Laser scanners stand on the clear plastic cover of a crawler, on panes 3 mm thick that slope at 47 degrees. A scanner weighs 0.21 kg, is 88 mm tall and has a 62 mm square base with four M3 threads, 9 mm deep, at the corners of a 40 mm square. Its screws come from inside the cover through 3.4 mm holes in the pane. The pane must not crack or dish when the machine jolts over stones, so it needs a spreader under the scanner and the same piece again on its inner face. The sloping pane is 110 mm high, and the scanner's centre is 57 mm up from its lower edge. Spray gets at the outer one. With four scanners on a machine, the yearly need is sixteen.

Screw heads bearing straight on 3 mm of clear plastic would start cracks at the holes, and a tall scanner rocks on its base. Two stiff plates that sandwich the pane spread both loads over the scanner's full footprint, so I make the plate 62 mm square with 4 mm corners.

It is 5 mm thick 5052, laser cut and black anodised. Pane and two plates then make a 13 mm grip, and an M3 × 20 screw has 7 mm left for the scanner's 9 mm threads. The four 3.4 mm holes are drilled on the same 40 mm square as the scanner's. The plate has no front or back, so one piece serves outside and inside.

The model, in CadQuery:

```python
"""Scanner plate."""

import math
import cadquery as cq


def polar(radius, degrees, centre=(0, 0)):
    return centre[0] + radius * math.cos(math.radians(degrees)), centre[1] + radius * math.sin(math.radians(degrees))


def bolt_circle(diameter, count, start=0, centre=(0, 0)):
    return [polar(diameter / 2, start + 360 * k / count, centre) for k in range(count)]


CLEAR = {3: 3.4, 4: 4.5, 5: 5.5, 6: 6.6, 8: 9}
SCANNER = 62
SCANNER_HOLES = bolt_circle(40 * math.sqrt(2), 4, 45)
SCANNER_PLATE_T = 5

plate = (
    cq.Workplane("XY")
    .box(SCANNER, SCANNER, SCANNER_PLATE_T, centered=(True, True, False))
    .edges("|Z")
    .fillet(4)
    .faces(">Z")
    .workplane(origin=(0, 0, SCANNER_PLATE_T))
    .pushPoints(SCANNER_HOLES)
    .hole(CLEAR[3])
)

result = plate
```
